- Four of these hold a small deck above the top plate of a camera drone. The deck carries a satellite receiver of 33 g.
- The deck's underside is 32 mm above the plate's upper face.
- Deck and plate are both 2 mm thick, with 3.2 mm holes in line at x ±15, y -42 and y 66.
- A video transmitter stands on the plate beside one post. Its board ends 3.25 mm from that post's axis.
- The deck must come off while the plate stays on.
- Light load, but constant vibration up to 133 Hz, outdoors in dry weather.
- 600 a year.

The transmitter's board, 3.25 mm from the axis, sets the diameter. A 6 mm post would clear it by 0.25 mm, which is too little for a board that is stuck down by hand. I take 5 mm and get 0.75.

An M3 thread in 5 mm bar leaves a 1 mm wall, enough for a deck this light. Each end is tapped 9 mm deep, so an M3 x 8 screw through a 2 mm sheet engages 6 mm and never bottoms. With a screw of its own at each end, the post stays on the plate when the deck comes off. Thread-locker holds both against vibration. But it holds the lower screw as fast as the upper, and a plain round post gives a spanner no grip: it can turn along with the deck's screw, which then does not come undone, or work loose from the plate. So the post has two flats, 4 mm across and 6 mm long, at mid-length, where the bar is solid. A 4 mm spanner holds it there while the deck's screw is undone or tightened.

The length is 32 mm between faced ends, with 0.3 mm chamfers. It is turned from bright 6061 bar, the flats are milled, and it is anodised black. Four posts cut to one length keep the deck flat.

The part in CadQuery (millimetres):

```python
"""Deck post."""

import cadquery as cq

LEAD_IN = 0.3
TAP_DEPTH = 9
POST_D = 5
DECK_POST_H = 32
FLATS, FLATS_L = 4, 6  # for a spanner: distance across and length
d = POST_D
length = DECK_POST_H

post = (
    cq.Workplane("XY")
    .circle(d / 2)
    .extrude(length)
    .edges("%CIRCLE")
    .chamfer(LEAD_IN)
    .faces("<Z")
    .workplane(origin=(0, 0, 0))
    .hole(3, TAP_DEPTH)
    .faces(">Z")
    .workplane(origin=(0, 0, length))
    .hole(3, TAP_DEPTH)
)

# flats, between the two threads
flats = (
    cq.Workplane("XY", origin=(0, 0, length / 2))
    .pushPoints([(side * (FLATS + d) / 2, 0) for side in (1, -1)])
    .box(d, d, FLATS_L)
)

result = post.cut(flats)
```
